To strip a used tip from a pipette, a sleeve round the pipette's stem moves down 14 mm and pushes the tip's rim, 7 mm across, with up to 30 N. With heights from the nozzle's end, the sleeve's pushing face rests at 17 and its top at 108, against a 14 mm shoulder; the stem inside is at most 5.7 mm across up to 20, and from 21 grows from 7.6 to 9.1 mm; two 4 mm rods with M2 threads, 10.5 mm either side of the axis, end at 108 and drive it; and a fixed collar, 12.6 mm inside and 15.5 mm outside, with its face at 91, must stop it. It has to reach between tubes, so at most 13.5 mm across below the collar, and is wiped with ethanol; 3,000 a year.

The rim is 7 mm across and the nozzle up to 5.7 mm, so the pushing end has a 6.1 mm bore: it clears the nozzle and bears on a ring of 9.3 mm². At 30 N that is 3.2 MPa.

Above the end the bore opens to follow the stem, with a 1.2 mm wall. The outside grows from 10.6 to 12.1 mm with 0.5° of draft, so the 91 mm tube comes off its core. PC-ABS is moulded along the axis, with the outer edge of the end rounded.

Two ears at the top take the rods' screws. They are 3 mm thick, which puts their undersides at 105 and so on the collar after exactly 14 mm. Each carries 15 N at 4.4 mm from the tube: 66 N mm on a 7 x 3 mm section, or about 6 MPa.

The model, in build123d:

```python
"""Ejector sleeve. Its origin is the face that pushes the tip."""

from math import radians, tan
from build123d import *

DATUM = 96
DRAFT = 0.5  # degrees; the sleeve widens toward its top
CLEAR_M2 = 2.4
NOZZLE_L = 17
SLEEVE_D, SLEEVE_END, SLEEVE_BORE, SLEEVE_WALL, SLEEVE_NOSE = 10.6, 9.4, 6.1, 1.2, 3.5  # the end bears on the tip's rim
HEAD_D = 14
Z_SHOULDER = 12
EAR_T = 3
EAR_W = 7
LINK_X = 10.5
SLEEVE_L = DATUM + Z_SHOULDER - NOZZLE_L


def lean(depth, angle=DRAFT):
    return depth * tan(radians(angle))


def pair(x):
    return [(-x, 0), (x, 0)]


inner, rise = SLEEVE_D / 2 - SLEEVE_WALL, lean(SLEEVE_L - SLEEVE_NOSE)
with BuildPart() as sleeve:
    with BuildSketch(Plane.XZ) as section:
        Polygon((SLEEVE_BORE / 2, 0), (SLEEVE_END / 2, 0), (SLEEVE_D / 2, SLEEVE_NOSE), (SLEEVE_D / 2 + rise, SLEEVE_L),
                (inner + rise, SLEEVE_L), (inner, SLEEVE_NOSE), (SLEEVE_BORE / 2, SLEEVE_NOSE / 2), align=None)
        fillet(section.vertices().sort_by_distance((SLEEVE_END / 2, 0))[0], 0.5)
    revolve()
    with BuildSketch(Plane.XY.offset(SLEEVE_L)):
        SlotCenterToCenter(2 * LINK_X, EAR_W)
        Circle(HEAD_D / 2 + 0.5)
        Circle(inner + rise + 0.5, mode=Mode.SUBTRACT)
        with Locations(pair(LINK_X)):
            Circle(CLEAR_M2 / 2, mode=Mode.SUBTRACT)
    extrude(amount=-EAR_T)

result = sleeve.part
```
